Front panel for the seed lift card, 300 a year. It closes the card's place and carries its ejector, which loads it with 40 N.

x runs from the left pitch line, z from the rack's bottom edge (mm).

- Neighbouring panels end at x = -0.2 and 61.16. Rail lips end at z = 1.8 and 175.2.
- Captive screws at (7.62, 171.98), (53.34, 5.03), (53.34, 171.98), in knurled sleeves with shanks 3.84 across, 2.4 long.
- The ejector fills the lower left corner to x = 20.2, z = 13.6. Its block has an M2.5 screw at (10.16, 19.3) and a 4 x 1.1 key at (15.5, 22.25).
- Board bracket: M2.5 screw at (7.5, 161).
- 3 mm lamps: x = 10.42 at z = 135, 127.38, 119.76, 112.14; x = 15.5 at the lower three.
- Six trimmers: x = 12.87, from z = 72 down, 7.62 apart.
- Reset button, 7.5 across: (8.07, 86).
- Five more trimmers: x = 40.07, all inside z = 30 to 58.

The panel is a flat plate with many holes that belong to this card alone, so I laser cut it from 5052-H32 sheet and anodise it. No tool is tied to the pattern.

The sheet is 2.66 mm thick, so the sleeves' 2.4 mm shanks stay inside it. Their holes are 3.8 mm, for a press fit. The outline is 60.56 x 173 mm, which leaves 0.4 mm to each neighbour and 0.2 mm to the rail lips.

The lower left corner is cut away to x = 20.56 and z = 14, 0.4 mm clear of the ejector. The slot above it is 4.5 mm wide for the 4 mm key, which keeps the block from turning on its one screw.

Lamps and trimmers have 3.5 mm holes. The closest lamps leave a 1.6 mm web. The button's hole is 8.4 mm, so the cap moves freely. One slot, 4 x 28 mm, serves the five trimmers at the right. The bracket's screw is countersunk to lie flush.

CAD program (FreeCAD, mm):

```python
"""Seed lift panel, drawn lying flat: the brief's z runs along Y, and the front face is at Z = SHEET."""

import FreeCAD as App
import Part
from FreeCAD import Vector

HP = 5.08
HEIGHT = 177
MID = HEIGHT / 2
SHEET = 2.66
GAP = 0.4  # between neighbouring panels
SCREW_ROWS = 166.95
ROW_Z = (HEIGHT - SCREW_ROWS) / 2
M25 = 2.5
CLEAR = {M25: 2.8}
SUNK_D = 5.4
PARTS_X = 4.07  # the board's component face, IEC 60297-3-101
NARROW_HP = 4
PANEL_H, PANEL_R = 173, 0.5
SCREW_X = 1.5 * HP
ROW_PITCH = 7.62
LAMP_XS = (PARTS_X + 6.35, PARTS_X + 6.35 + HP)
LAMP_Z = 135
LAMP_HOLE = 3.5
TRIMMER_X, TRIMMER_Z, TRIMMER_HOLE = PARTS_X + 8.8, 72, 3.5
BUTTON_H = 4
BUTTON_Z = 86
BUTTON_HOLE = 8.4
WINDOW_X, WINDOW_Z, WINDOW = PARTS_X + 36, 44, (4, 28)  # over the servo amplifier's five trimmers
BRACKET_W = 9.525
HANDLE_X = 2 * HP
BRACKET_X = HANDLE_X - PARTS_X
UPPER_X, UPPER_Z, LOWER_Z = PARTS_X + BRACKET_W - BRACKET_X, 161, 19.3
PIVOT_Z = 9.5
HANDLE_W = 20
BLOCK_SHOULDER = 4.5
KEY_X = 15.5
KEY_Z = 23
KEY_SLOT = (4.5, 3)
NOTCH_W, NOTCH_Z = HANDLE_X + HANDLE_W / 2 + GAP, PIVOT_Z + BLOCK_SHOULDER
SLEEVE_HOLE = 3.8


def lamp_rows(lamps):
    return [(LAMP_Z - row * ROW_PITCH, count) for row, count in enumerate(lamps) if count]


def panel_screws(hp):
    """Left and right, lower and upper; a card has its handle in place of the first."""
    xs = (SCREW_X, hp * HP - SCREW_X) if hp > NARROW_HP else (SCREW_X,)
    return [(x, z) for x in xs for z in (ROW_Z, HEIGHT - ROW_Z)]


def rounded_plate(x, z, width, height, radius):
    """Sheet-thick plate centred on x, z, with rounded corners."""
    plate = Part.makeBox(width, height, SHEET, Vector(x - width / 2, z - height / 2, 0))
    corners = [e for e in plate.Edges if e.BoundBox.ZLength > SHEET / 2]
    return plate.makeFillet(radius, corners)


def drill(x, z, diameter):
    return Part.makeCylinder(diameter / 2, SHEET, Vector(x, z, 0))


hp = 12
lamps = (1, 2, 2, 2)
trimmers = (0, 1, 2, 3, 4, 5)

panel = rounded_plate(hp * HP / 2, MID, hp * HP - GAP, PANEL_H, PANEL_R)
panel = panel.cut(Part.makeBox(NOTCH_W, NOTCH_Z, SHEET))

cutouts = [drill(x, z, SLEEVE_HOLE) for x, z in panel_screws(hp)[1:]]
cutouts.append(drill(HANDLE_X, LOWER_Z, CLEAR[M25]))
cutouts.append(rounded_plate(KEY_X, KEY_Z, *KEY_SLOT, PANEL_R))
cutouts += [drill(x, z, LAMP_HOLE) for z, count in lamp_rows(lamps) for x in LAMP_XS[:count]]
cutouts += [drill(TRIMMER_X, TRIMMER_Z - row * ROW_PITCH, TRIMMER_HOLE) for row in trimmers]
cutouts.append(drill(PARTS_X + BUTTON_H, BUTTON_Z, BUTTON_HOLE))
cutouts.append(rounded_plate(WINDOW_X, WINDOW_Z, *WINDOW, 1.5))
cutouts.append(drill(UPPER_X, UPPER_Z, CLEAR[M25]))
for cutout in cutouts:
    panel = panel.cut(cutout)

# 90 degree countersink, as deep as its radius
sink = Part.makeCone(0, SUNK_D / 2, SUNK_D / 2, Vector(UPPER_X, UPPER_Z, SHEET - SUNK_D / 2))
panel = panel.cut(sink)

result = panel
Part.show(result)
```
